- This piece ends a robot's upper arm and carries the two ball pins on which the lower rods swing.
- Datum: the arm tube's axis, at the plane through both ball centres and parallel to the tube's end.
- Arm tube: stainless, 50 mm outside, 3 mm wall. Its square end lies 6.5 mm inboard of the datum plane.
- Balls: centres 30 mm below the tube's axis and 55 mm to each side, on one straight line.
- Ball pins: each has a 10 mm collar that seats 11 mm inboard of its ball's centre, and an M6 stud 10 mm long pointing inward.
- Load: up to 1 kN on each ball, square to the line of balls, reversing with each pick.
- Every gram here is swung by the shoulder motor.
- 180 a year.

The part joins a round tube to a straight bar below it, and must weld to stainless. It is milled from 13 mm of stainless 304, plus a 5 mm spigot of 43.8 mm that centres the tube for welding.

The bar is 12 mm high and 88 mm long, which puts its ends at the pins' collars. The M6 holes have 11.5 mm of thread for the 10 mm studs. The bar bends most where the fillet to the middle web ends, 27 mm from the ball: 1,000 × 27 / 300 mm³ = 90 MPa, which the fillet raises about 1.3 times, to 117 MPa. As the load reverses with each pick, the fatigue limit of 304 counts, not its yield: it is about 240 MPa, twice that stress. The fillet is 4.5 mm, so there is no sharp corner under the reversing load.

Mass comes out where stress is low. A 38 mm pocket behind the tube leaves a 5 mm end wall, and an arch 44 mm wide and 8.5 mm high is cut under the bar. The bar's ends taper to 10 mm, and the outer edges have 1.5 mm chamfers.

CAD program (CadQuery, mm):

```python
"""Crosspiece."""

import math

import cadquery as cq

ELBOW_DROP = 30
BALL_SPACING = 110
ARM_D, ARM_WALL, ARM_HEAD_D, ARM_SPIGOT_L, ARM_POCKET_D, ARM_END_WALL = 50, 3, 51, 5, 38, 5  # wall, spigot and pocket
CROSS_T, CROSS_BAR_H, CROSS_ARCH_W, CROSS_ARCH_H, CROSS_FILLET, CROSS_CHAMFER = 13, 12, 44, 8.5, 4.5, 1.5
BAR_TAPER = 1
CROSS_TAPER_L = 12
BALL_STAND = 11
BALL_THREAD = 6
BALL_STUD = 10
PITCH = {3: 0.5, 4: 0.7, 5: 0.8, 6: 1, 8: 1.25, 10: 1.5, 12: 1.75, 16: 2}
TAP_DRILL = {3: 2.5, 4: 3.3, 5: 4.2, 6: 5, 8: 6.8, 16: 14}
BAR_END = BALL_SPACING / 2 - BALL_STAND
ARM_SPIGOT_D = ARM_D - 2 * ARM_WALL - 0.2


def core_depth(size, depth):
    return depth + 2.5 * PITCH[size]


def tap_blind(plane, origin, size, depth):
    mouth = cq.Workplane(plane, origin=origin)
    core = mouth.circle(TAP_DRILL[size] / 2).extrude(core_depth(size, depth))
    return mouth.circle(size / 2).extrude(depth).union(core)


ARM_POCKET_DEPTH = ARM_SPIGOT_L + CROSS_T - ARM_END_WALL


def arm_spigot(x):
    """The spigot that centres the tube."""
    return (
        cq.Workplane("YZ", origin=(x, 0, 0))
        .circle(ARM_SPIGOT_D / 2)
        .extrude(-ARM_SPIGOT_L)
        .faces("<X")
        .edges()
        .chamfer(0.5)
    )


BALL_HOLE_DEPTH = BALL_STUD + 1.5 * PITCH[BALL_THREAD]

top, bottom = CROSS_BAR_H / 2 - ELBOW_DROP, -CROSS_BAR_H / 2 - ELBOW_DROP
waist, knee = ARM_HEAD_D / 2 - 2, BAR_END - CROSS_TAPER_L
neck = -math.sqrt((ARM_HEAD_D / 2) ** 2 - waist**2)  # where the round head meets the waist

cross = (
    cq.Workplane("YZ", origin=(-CROSS_T / 2, 0, 0))
    .moveTo(-waist, neck)
    .threePointArc((0, ARM_HEAD_D / 2), (waist, neck))
    .lineTo(waist, top)
    .lineTo(knee, top)
    .lineTo(BAR_END, top - BAR_TAPER)
    .lineTo(BAR_END, bottom + BAR_TAPER)
    .lineTo(knee, bottom)
    .lineTo(CROSS_ARCH_W / 2, bottom)
    .threePointArc((0, bottom + CROSS_ARCH_H), (-CROSS_ARCH_W / 2, bottom))
    .lineTo(-knee, bottom)
    .lineTo(-BAR_END, bottom + BAR_TAPER)
    .lineTo(-BAR_END, top - BAR_TAPER)
    .lineTo(-knee, top)
    .lineTo(-waist, top)
    .close()
    .extrude(CROSS_T)
    .edges("|X")
    .filter(lambda e: abs(abs(e.Center().y) - waist) < 0.01)
    .fillet(CROSS_FILLET)
    .faces(">X")
    .edges()
    .chamfer(CROSS_CHAMFER)
)

pocket = (
    cq.Workplane("YZ", origin=(-CROSS_T / 2 - ARM_SPIGOT_L, 0, 0))
    .circle(ARM_POCKET_D / 2)
    .extrude(ARM_POCKET_DEPTH)
)

ball_hole = tap_blind("XZ", (0, BAR_END, -ELBOW_DROP), BALL_THREAD, BALL_HOLE_DEPTH)

result = (
    cross.union(arm_spigot(-CROSS_T / 2))
    .cut(pocket)
    .cut(ball_hole)
    .cut(ball_hole.mirror("XZ"))
)
```
